A ball under a baby's splinted elbow rests in an open seat in the edge of a 5.6 mm plate. This piece keeps the ball there, and lets it go when the splint is pulled away.

Measured from the ball's centre, in the plate's plane:
- The ball is 8 mm across.
- A slot through the plate, 1.9 mm wide and 9 mm deep from the plate's edge, has its middle 16.2 mm away.
- The ball's neck is 3.9 mm thick where it leaves the ball and 7 mm at 15 mm out. It swings from 10° to 70° off the line leading straight away from the slot, toward the slot's open side.
- The pull that must free the ball acts 62° off that line, to the same side.

Release force: about 4 N, repeatedly, by hand or by a snag. 100 a year.

The ball has to snap in and out many times at a light force, which calls for two long, thin springs. The fork has 1.6 mm cheeks that straddle the plate 6.2 mm apart, 0.3 mm clear on each side. A shallow socket in each takes the ball.

To let it go, each cheek springs (8 - 6.2) / 2 = 0.9 mm. Over the 15.4 mm from base to ball centre that strains the root by 0.9%, which PETG bears repeatedly. The 4 N release is still to be measured.

The 1.6 mm base slides into the slot and is glued there, because the release pull also draws the fork toward the slot's open side, with 4 × sin 62° = 3.5 N. The cheeks are 9 mm wide to match the slot's depth. The cheeks' tips narrow to 4 mm. On the line of the release pull the ball passes over their sloping corners, in and out, and its own roundness spreads the cheeks.

It is printed on its side, so the cheeks bend along the layers and not across them.

The part in CadQuery (millimetres):

```python
"""Elbow fork. Keeps the elbow's ball in its seat, and gives a little toward the shoulder and away from it. A pull of 4 N away from the trunk frees the splint.
The origin is the middle of the base's back. z runs toward the ball, whose centre is at z = 17; x runs through the plate's thickness, toward the shoulder, and y along the slot's depth."""

import cadquery as cq

ELBOW_FORK_L, ELBOW_FORK_W = 17, 9
PLAY = 0.1
BALL_D = 8
CHEEK_T = 1.6
CHEEK_GAP = 6.2
CHEEK_PAST = 3.5
CHEEK_TIP = 4
length = ELBOW_FORK_L
width = ELBOW_FORK_W
base = CHEEK_GAP + CHEEK_T

tip = length + CHEEK_PAST
side_view = (
    cq.Workplane("YZ")
    .moveTo(0, tip / 2)
    .rect(width, tip)
    .extrude(base, both=True)
    .edges("|X and >Z")
    .chamfer((width - CHEEK_TIP) / 2)
)
ball = cq.Workplane("XY", origin=(0, 0, length)).sphere(BALL_D / 2 + PLAY / 2, direct=(1, 0, 0))

fork = (
    cq.Workplane("XZ")
    .moveTo(0, CHEEK_T / 2)
    .rect(base, CHEEK_T)
    .extrude(width / 2, both=True)
    .pushPoints([(side * (CHEEK_GAP + CHEEK_T) / 2, tip / 2) for side in (-1, 1)])
    .slot2D(tip, CHEEK_T, 90)  # the cheeks, with round ends
    .extrude(width / 2, both=True)
    .intersect(side_view)
    .cut(ball)
)

result = fork
```
